This is the 500 mm long beam and guide of a small belt-driven actuator; 500 are needed a year. Heights are from its underside, widths from its middle plane. Wheels with 45° flanks, 23.9 mm across and 5.9 mm wide at the rim, run along both sides on upright axes, at height 30 and 20.25 mm out, pressed in by 0.05 mm. A belt 6 mm wide and 1.3 mm thick runs along the middle plane: its upper run dips to height 38.8 at the ends, and it returns at about 20.4. A flat plate at each end lies against one side, 10 mm out, with M5 screws at heights 10 and 30; their slot nuts are 9.5 mm wide and reach 3.2 mm deep behind the lip. The carriage passes at 42.5. Builders also fix the beam with M5 slot nuts anywhere along it. It carries 20 N, and each end plate pulls inward with up to 86 N.

Wheels, slot nuts and belt all want the same section over the whole length, so this is a hollow extrusion in 6063-T6, sawn to 500 mm and clear anodised.

The outline is 20 x 40 mm with six grooves at 20 mm pitch. Each mouth is a 90° vee, 9.2 mm wide, which gives the wheel's flanks their 0.05 mm of press. Behind a 1.8 mm lip the groove opens to 11 mm for the 9.5 mm nuts, and it is 6.1 mm deep, so a nut that ends 5 mm down stays off the floor.

The top groove's mouth also lets the upper run dip in at the ends: at height 38.8 it is still 6.8 mm wide for a 6 mm belt. The return run has a cavity 16.4 mm wide at mid-height, 5.2 mm clear on each side. Webs of 1.5 to 1.8 mm between grooves, cavity and core holes keep the metal even for the die. The two core holes are 4.2 mm, tapping size for M5.

CAD program (FreeCAD, mm):

```python
"""Rail, along x. Here z = 0 is at mid-height, 20 above the underside from which the brief's heights are taken."""

import math

import FreeCAD as App
import Part
from FreeCAD import Vector

RAIL_L = 500
RAIL_W = 20
RAIL_H = 40
RAIL_CORNER = 1.5
GRID = 20  # pitch of the grooves
GROOVE_MOUTH = 9.2  # a 90 degree vee
GROOVE_THROAT = 6.2
GROOVE_LIP = 1.8
GROOVE_ROOM = 11
GROOVE_DEPTH = 6.1
GROOVE_FLOOR = 5.7
RAIL_FILLET = 0.4
CORE_HOLE = 4.2  # tapping size of M5


def groove_corners():
    """One groove from one side of its mouth to the other: across, depth, corner radius."""
    shoulder = GROOVE_DEPTH - (GROOVE_ROOM - GROOVE_FLOOR) / 2
    half = [(GROOVE_MOUTH / 2, 0, 0), (GROOVE_THROAT / 2, (GROOVE_MOUTH - GROOVE_THROAT) / 2, 0), (GROOVE_THROAT / 2, GROOVE_LIP, 0),
            (GROOVE_ROOM / 2, GROOVE_LIP, RAIL_FILLET), (GROOVE_ROOM / 2, shoulder, RAIL_FILLET), (GROOVE_FLOOR / 2, GROOVE_DEPTH, RAIL_FILLET)]
    return [(-u, d, r) for u, d, r in half] + half[::-1]


def rail_outline():
    """The section's outside, anticlockwise: y, z, corner radius."""
    w, h = RAIL_W / 2, RAIL_H / 2
    half = [(w - d, z + u, r) for z in (-GRID / 2, GRID / 2) for u, d, r in groove_corners()]
    half += [(w, h, RAIL_CORNER), *[(-u, h - d, r) for u, d, r in groove_corners()], (-w, h, RAIL_CORNER)]
    return half + [(-y, -z, r) for y, z, r in half]


def rail_cavity():
    """The hollow middle, in which the belt returns: y, z, corner radius."""
    side, low, top = RAIL_W / 2 - GROOVE_LIP, (GRID - GROOVE_ROOM) / 2 - GROOVE_LIP, GROOVE_DEPTH
    quarter = [(side, low), (GROOVE_FLOOR / 2 + top - low, low), (GROOVE_FLOOR / 2, top)]
    half = quarter + [(-y, z) for y, z in quarter[::-1]]
    return [(way * y, way * z, RAIL_FILLET) for way in (1, -1) for y, z in half]


def rounded_polygon(corners):
    points = [Vector(0, y, z) for y, z, _ in corners]
    count = len(points)
    bends = []  # each corner as a single point, or as start, middle and end of its arc
    for i, (_, _, radius) in enumerate(corners):
        p = points[i]
        if not radius:
            bends.append([p])
            continue
        back = (points[i - 1] - p).normalize()
        ahead = (points[(i + 1) % count] - p).normalize()
        half_angle = back.getAngle(ahead) / 2
        setback = radius / math.tan(half_angle)
        middle = p + (back + ahead).normalize() * (radius / math.sin(half_angle) - radius)
        bends.append([p + back * setback, middle, p + ahead * setback])

    edges = []
    for i, bend in enumerate(bends):
        if len(bend) == 3:
            edges.append(Part.Arc(*bend).toShape())
        edges.append(Part.LineSegment(bend[-1], bends[(i + 1) % count][0]).toShape())
    return Part.Face(Part.Wire(edges))


outline, cavity = rounded_polygon(rail_outline()), rounded_polygon(rail_cavity())
length = Vector(RAIL_L, 0, 0)
holes = [Part.makeCylinder(CORE_HOLE / 2, RAIL_L, Vector(0, 0, z), Vector(1, 0, 0)) for z in (-GRID / 2, GRID / 2)]
rail = outline.extrude(length).cut([cavity.extrude(length)] + holes)

result = rail
Part.show(result)
```
